This level plate turns on a cart's mast and carries a telescoping boom. Measure from the turning axis. Under it sits a 210 mm bearing (twelve M8 on 187 mm); a 148 mm brake passes through its middle (eight M5 on 161). Behind, at 122 mm, stands a gear motor with a 25 mm spigot and four M6 at ±22 by ±42, whose pinion meshes with the bearing's gear. Ahead, four rail carriages stand on it at 230 and 410 mm, ±45 across, each with M6 holes 35 mm square. Between them, at 440, stands a screw drive with four M5, 20 by 26. The front pair pushes down with 13 kN, the rear pair pulls up with 11 kN. Steel webs, 8 mm thick and up to 95 high, stand on it at ±106. Covers need M5 threads at 420 ahead and 150 behind, ±88. Twenty a year.

The carriages bend the plate most at the bearing's front edge, 105 mm from the axis, with 13 kN x 0.305 m - 11 kN x 0.125 m = 2.6 kN m. Alone, a plate 240 x 15 mm would see about 290 MPa, above S235's yield. Welded to the two webs it forms a deep section, and the stress falls to about 50 MPa. The 15 mm is also thread length for the M8 screws.

The plate is 631 mm long. The blank is laser-cut, but welding pulls it, so the holes are drilled afterwards in one jig. Before that, the bearing's seat on the underside is milled flat with a skim of a few tenths, because the crossed roller bearing would bind on a warped plate.

Gear mesh depends on the 122 mm between bearing and motor. Two 8 mm dowels at 109 mm radius, 35° to each side of the motor, locate the bearing's rim, and a reamed 25 mm seat locates the motor. Screws in clearance holes could not hold that distance.

The middle is open to 150 mm, 1 mm clear of the brake all round. The screw drive's front holes leave only 3 mm to the plate's edge, which is acceptable for its light load.

The model, in FreeCAD:

```python
"""Boom plate. The origin is on the turning axis, at the plate's underside; ahead is -x."""

import math

import FreeCAD as App
import Part
from FreeCAD import Vector

TIGHT = 0.02  # the hole for a pressed m6 pin is reamed this much under size
CLEAR = {2: 2.4, 2.5: 2.9, 3: 3.4, 4: 4.5, 5: 5.5, 6: 6.6, 8: 9, 10: 11, 12: 13.5}
SLEW_OD = 210
SLEW_PCO = 187
GEAR_MODULE = 2
WHEEL_TEETH = 100
PINION_TEETH = 22
PINION_X = GEAR_MODULE * (WHEEL_TEETH + PINION_TEETH) / 2
SLEW_MOTOR_HOLES, SLEW_SPIGOT = [(x, y) for x in (-22, 22) for y in (-42, 42)], 25
SLEW_HOLE, SLEW_DOWEL_D, SLEW_DOWEL_ANGLE = 150, 8, 35  # two dowels against the bearing and the motor's spigot fix the gears' centre distance
SLEW_BRAKE_PCO = 161
STEEL_T = 15
REACH_BLOCKS = (-410, -230)
REACH_RAIL_Y = 45
REACH_DRIVE_X = -440
REACH_HOLES = [(x, y) for x in (-10, 10) for y in (-13, 13)]
BELLY_POSTS = [(x, y) for x in (-420, 150) for y in (-88, 88)]
RAILS = {
    "Reach": dict(holes=(35, 35)),
}


def polar(radius, angle):
    return radius * math.cos(math.radians(angle)), radius * math.sin(math.radians(angle))


def circle_of(pcd, count, start=0, at=(0, 0)):
    return shifted([polar(pcd / 2, start + k * 360 / count) for k in range(count)], at)


def shifted(points, by):
    return [(x + by[0], y + by[1]) for x, y in points]


def box(x0, x1, y0, y1, z0, z1, r):
    block = Part.makeBox(x1 - x0, y1 - y0, z1 - z0, Vector(x0, y0, z0))
    upright = [e for e in block.Edges if abs(e.Vertexes[0].Z - e.Vertexes[1].Z) > 1e-6]
    return block.makeFillet(r, upright)


def drilled(shape, points, d, z0, z1):
    """Holes from z0 to z1 along the plane's normal."""
    return shape.cut([Part.makeCylinder(d / 2, z1 - z0, Vector(x, y, z0)) for x, y in points])


def block_holes(kind, at=(0, 0)):
    along, across = RAILS[kind]["holes"]
    return shifted([(i * along / 2, j * across / 2) for i in (-1, 1) for j in (-1, 1)], at)


def slew_holes(pcd):
    """Each ring of an RU148 has twelve for M8."""
    return circle_of(pcd, 12, 15)


def slew_brake_holes():
    return [at for at in slew_holes(SLEW_BRAKE_PCO) if abs(at[1]) < SLEW_HOLE / 2]


def slew_dowels():
    return [polar((SLEW_OD + SLEW_DOWEL_D) / 2, side * SLEW_DOWEL_ANGLE) for side in (-1, 1)]


def slew_seat(shape, x):
    """The holes that an upper plate has for a slewing joint at x."""
    shape = drilled(shape, [(x, 0)], SLEW_HOLE, 0, STEEL_T)
    shape = drilled(shape, shifted(slew_holes(SLEW_PCO), (x, 0)), 8, 0, STEEL_T)
    shape = drilled(shape, shifted(slew_brake_holes(), (x, 0)), 5, 0, STEEL_T)
    shape = drilled(shape, shifted(slew_dowels(), (x, 0)), SLEW_DOWEL_D - TIGHT, 0, STEEL_T)
    shape = drilled(shape, [(x + PINION_X, 0)], SLEW_SPIGOT, 0, STEEL_T)
    return drilled(shape, shifted(SLEW_MOTOR_HOLES, (x + PINION_X, 0)), 6, 0, STEEL_T)


def reach_blocks():
    return [(x, side * REACH_RAIL_Y) for side in (-1, 1) for x in REACH_BLOCKS]


plate = box(-456, 175, -120, 120, 0, STEEL_T, 12)
plate = slew_seat(plate, 0)
plate = drilled(plate, [p for at in reach_blocks() for p in block_holes("Reach", at)], CLEAR[6], 0, STEEL_T)
plate = drilled(plate, shifted(REACH_HOLES, (REACH_DRIVE_X, 0)), CLEAR[5], 0, STEEL_T)
plate = drilled(plate, BELLY_POSTS, 5, 0, STEEL_T)

result = plate
Part.show(result)
```
